This silver part provides four of seven media buttons behind a desk keyboard's keys; the other three, on a separate part, alternate with them. From the switch plate, mid-width and home row (rear is −y), the row lies between arcs with apex y = −105.5, radius 318, and y = −94.3, radius 168 mm (centres in front), and behind one with apex −79.5, radius 555 mm (centre behind); mirrored seams run through (9.8,−91) (11.5,−99.5) (16.5,−106.5), (29.5,−88.5) (33.8,−97) (41,−104.5) and (47.5,−83.5) (55.3,−93) (65,−99.8), and this part fills the spaces between the first two and outside the third, with 0.5 mm gaps at most. It is clamped between z = 7 and 9 mm on 1.6 mm pegs at y = −71.4, x = ±8, ±21, ±39.5, presses domes (tops z = 4 mm) at (±22.5,−98.8) and (±68,−91) by 1 mm, has a sheet at z = 1 (as far as x = ±74; beyond it, at +x only, a circuit board from x = 76 with its top at z = 0) and a trim stop at z = 9 mm, and takes 10 N; yearly need 200,000.

Alternate buttons share this moulding, so the 0.4 mm gaps lie between two parts and need no thin mould blades. It is ABS, moulded with a straight pull and sprayed silver.

A rail 180 x 3.6 x 2 mm lies on the pegs. Two arms per button, 2 mm wide and 1 mm thick, reach back to the buttons. They are about 19 and 21 mm long for the inner buttons and 12 and 14 mm for the outer ones. Such long buttons would cock in a guide; arms have no play. Tabs at the rear meet the trim as the upper stop. The buttons' rear edge stands 0.5 mm off the trim's arc, the most that the brief allows; the seams' 0.4 mm with 0.2 mm of play added would be 0.1 mm too much. The designer of the other three buttons is asked for the same 0.5 mm, so that the row's rear edge has no steps. The outer buttons' tops swing back by 0.3 mm when pressed, so 0.2 mm stays free.

A post under each button presses its dome. Stop posts take off-centre load before the arms overbend. The outer buttons have two each: one 1 mm above the sheet, and one beyond the sheet's end, 1 mm above a firm rest at z = 0. The inner buttons have two, about 2.2 mm above the sheet, since they rock before switching. The price is a longer stroke at their ends, and dead spots on the outer buttons beyond the stop posts.

The outer buttons' second stop post, 1.3 x 3 mm at (±91.5,−89.5), stands 1 mm clear of the arm's hanger. Without it, 10 N at x = ±88 tips the button over the dome, and the arm there gets about 6 N and 44 N·mm; on a 2 x 1 mm section that is 130 MPa, where ABS yields near 40. With it, the arm bends by about 1 mm before the post lands: 3 x 2300 MPa x 1 mm x 1 mm / (2 x (14 mm)²) = 18 MPa. Near this post the dome gets little of the press, about 15% at x = ±88. At +x the post lands on the circuit board, whose designer is asked to keep its top free of parts there. At −x the lower case's designer is asked for a post 5 mm across at (−91.5,−89.5), with its top at z = 0; without it, the arm on that side is not protected.

CAD program (CadQuery, mm):

```python
"""Media strip."""

from math import asin, cos, degrees
import cadquery as cq

DRAFT = 0.6
BOND = 0.4  # how far a rib, boss or stem reaches into the wall that carries it
WALL = 2
CASE_TOP = 13
CEILING = CASE_TOP - WALL
PLAY = 0.2
FILM_T = 0.1
SHEET_T = 0.7
SHEET_Z = 3 * FILM_T
WELL_Z = SHEET_Z + SHEET_T
HOT_TRAVEL = 1.2
STEM_DOWN = 2.5  # the stem's foot after a full HOT_TRAVEL; these buttons move only LENS_TRAVEL and stop 0.2 higher
STEM_FLANGE = 1.3
DOME_TOP_D = 5.2
SEAM_ARC, DARK_ARC, MEDIA_ARC = (-79.5, -555), (-94.3, 168), (-105.5, 318)
MEDIA_CUTS = [[(9.8, -91), (11.5, -99.5), (16.5, -106.5)], [(29.5, -88.5), (33.8, -97), (41, -104.5)],
              [(47.5, -83.5), (55.3, -93), (65, -99.8)]]
HOT_GAP, HOT_CORNER, HOT_EDGE = 0.4, 0.4, 0.2
REAR_GAP = 0.5  # from the buttons to the trim's arc, toward which their tops swing when pressed
LENS_Z, LENS_T = 11.5, 1.8  # all but flush with the case
RAIL_Y = -71.4
RAIL_W = 3.6
RAIL_T = 2
PEG_HOLE = 1.7
RAIL_PEGS = [(side * x, RAIL_Y) for side in (-1, 1) for x in (8, 21, 39.5)]
HINGE_W, HINGE_T, HANGER, HANGER_PROUD, TAB_L, LENS_TRAVEL = 2, 1, (3.6, 1.6), 0.1, 2, 1
HINGE_Y = RAIL_Y - RAIL_W / 2 - PLAY
STOP_POST = (1.3, 3)  # beside each arm of an outer button a post lands at the end of the stroke
SHEET_END = 74  # posts beyond this x land on firm rests at z = 0, the others on the dome sheet
LENS_ROCK = 1.2  # a button on long arms rocks before it switches, so the posts under its ends land so much later


def arc_y(apex, radius, x):
    return apex + radius * (1 - cos(asin(x / radius)))


def pair(left, right, x, y, arms, stops, rock=0):
    """Two mirrored buttons, each with its x, y, arms, stops and rock."""
    return {left: (-x, y, [-v for v in arms], [(-u, v) for u, v in stops], rock),
            right: (x, y, arms, stops, rock)}


MEDIA_TOP = CEILING - RAIL_T
MEDIA = {**pair("Stop", "Quieter", 22.5, -98.8, (13.5, 28), [(13, -98.5), (31, -96.5)], LENS_ROCK),
         **pair("Previous", "Mute", 68, -91, (54, 88), [(57.5, -90), (91.5, -89.5)])}


def block(w, d, z0, z1):
    """A block that is w x d at z0 and narrows toward z1."""
    return cq.Workplane(origin=(0, 0, z0)).rect(w, d).extrude(z1 - z0, taper=DRAFT)


def disc(apex, radius, grow=0):
    """A disc as thick as the buttons, bounded by the circle of an arc that has its apex at (0, apex)."""
    return cq.Workplane(origin=(0, apex + radius, LENS_Z)).circle(abs(radius) + grow).extrude(LENS_T)


def on_arc(apex, radius, x):
    """A place on such an arc, turned with it."""
    return cq.Location((x, arc_y(apex, radius, x), 0), (0, 0, 1), degrees(asin(x / radius)))


def front_edge(x):
    """A place on the front edge of a strip's buttons."""
    if arc_y(*DARK_ARC, x) < arc_y(*SEAM_ARC, x):
        return on_arc(*DARK_ARC, x) * cq.Location((0, -HOT_GAP / 2, 0))
    return on_arc(*SEAM_ARC, x) * cq.Location((0, -HOT_GAP, 0))


def tabs():
    """Places on the silver buttons' rear edge, where tabs stop them against the trim."""
    return [on_arc(*MEDIA_ARC, button[0]) * cq.Location((0, REAR_GAP, 0), (0, 0, 1), 180)
            for button in MEDIA.values()]


arms = [x for button in MEDIA.values() for x in button[2]]
fronts, bottom = [front_edge(x) for x in arms], MEDIA_TOP - HINGE_T

# the silver row, cut into buttons
band = (
    disc(*SEAM_ARC, -HOT_GAP)
    .intersect(disc(*MEDIA_ARC, -REAR_GAP))
    .cut(disc(*DARK_ARC, HOT_GAP / 2))
)
for points in MEDIA_CUTS:
    for hand in (-1, 1):
        start, middle, end = [(hand * x, y) for x, y in points]
        band = band.cut(
            cq.Workplane(origin=(0, 0, LENS_Z))
            .moveTo(*start)
            .threePointArc(middle, end)
            .offset2D(HOT_GAP / 2)
            .extrude(LENS_T)
        )

part = cq.Workplane()
for x, y, *_ in MEDIA.values():
    part = part.union(
        band.solids(cq.selectors.NearestToPointSelector((x, y, LENS_Z)))
        .edges("|Z").fillet(HOT_CORNER)
        .faces(">Z").edges().chamfer(HOT_EDGE)
    )

# hangers reach down from the buttons' edges to the arms and tabs
hanger = block(*HANGER, BOND, -LENS_Z).val()
tilt = cq.Location((0, HANGER_PROUD - HANGER[1] / 2, LENS_Z), (1, 0, 0), 2 * DRAFT)
for at in fronts + tabs():
    part = part.union(cq.Workplane(obj=hanger.moved(at * tilt)))
part = part.copyWorkplane(cq.Workplane(origin=(0, 0, bottom))).split(keepTop=True)

for at in fronts:
    x, y, _ = (at * cq.Location((0, -HANGER[1] / 2, 0))).toTuple()[0]
    part = part.union(
        cq.Workplane(origin=(x, y, bottom)).box(HINGE_W, RAIL_Y - y, HINGE_T, centered=(True, False, False))
    )
tab = cq.Workplane(origin=(0, -HANGER[1] / 2, bottom)).box(
    HINGE_W, TAB_L + HANGER[1] / 2, HINGE_T, centered=(True, False, False)
).val()
for at in tabs():
    part = part.union(cq.Workplane(obj=tab.moved(at)))

rail = (
    cq.Workplane(origin=(0, 0, MEDIA_TOP - RAIL_T))
    .moveTo((min(arms) + max(arms)) / 2, RAIL_Y)
    .rect(max(arms) - min(arms) + HANGER[0], RAIL_W)
    .pushPoints(RAIL_PEGS)
    .circle(PEG_HOLE / 2)
    .extrude(RAIL_T)
)
part = part.union(rail)

stem = block(STEM_FLANGE, DOME_TOP_D, LENS_Z + BOND, STEM_DOWN + HOT_TRAVEL)
for button_x, button_y, _, stops, rock in MEDIA.values():
    part = part.union(stem.translate((button_x, button_y, 0)))
    for x, y in stops:
        drop = LENS_TRAVEL * (HINGE_Y - y + STOP_POST[1] / 2) / (HINGE_Y - button_y) + rock
        rest = WELL_Z if abs(x) < SHEET_END else 0
        part = part.union(block(*STOP_POST, LENS_Z + BOND, rest + drop).translate((x, y, 0)))

result = part
```
